This is the bar by which a caretaker lifts a pool robot out of the water, with up to 250 N at its middle. It joins two moulded handle arms whose inner end faces are 437 mm apart and which can enclose its last 17 mm at each end; from its middle outwards, 52 mm on each side must stay free for the hand, and beyond that two floats, 97 mm wide and 60 mm high, lie along it with tops that it should not stand above. It should add some lift in the water, it sees sun and chlorine, and 8,000 are needed a year.

A closed hollow bar does both jobs: it carries the hand's load and it floats. I choose a PVC profile, 30 mm across with a 2.4 mm wall, extruded and sawn to 437 mm. One section suits the whole length, so there is nothing to mould.

The lower half is round for the fingers. The upper half is square with 4 mm corners, which makes a flat top level with the floats and stops the bar turning in the arms.

Between the arms' sockets 402 mm is free. With 250 N in the middle the moment is 25 N m. Counted as a plain round tube, the section has 1,330 mm³, so the stress is 19 MPa, well under half of what PVC yields at.

With both ends glued tight the bar displaces about 0.35 litres and weighs about 0.14 kg, for 2 N of lift. A leaking joint would lose that.

CAD program (CadQuery, mm):

```python
"""Grip tube. Z runs along it from its middle and Y points up; Y = 0 is the axis on which the handle's arms pivot, 225.8 mm below the centre of the tube's round half."""

import cadquery as cq

ARM_FACE = 221
ARM_WALL = 2.6
GRIP_D, GRIP_WALL, GRIP_R, GRIP_Z = 30, 2.4, 4, 225.8

ARM_INSIDE = ARM_FACE - ARM_WALL


def grip_section(grow):
    """The grip tube's outline: round under the fingers, and flat on top, flush with the floats."""
    r = GRIP_D / 2 + grow
    corner = GRIP_R + grow
    top = GRIP_Z + r
    return (
        cq.Workplane("XY")
        .moveTo(r, GRIP_Z)
        .threePointArc((0, GRIP_Z - r), (-r, GRIP_Z))
        .lineTo(-r, top - corner)
        .tangentArcPoint((-r + corner, top), relative=False)
        .lineTo(r - corner, top)
        .tangentArcPoint((r, top - corner), relative=False)
        .close()
    )


tube = (
    grip_section(0)
    .extrude(ARM_INSIDE, both=True)
    .cut(grip_section(-GRIP_WALL).extrude(ARM_INSIDE, both=True))
)

result = tube
```
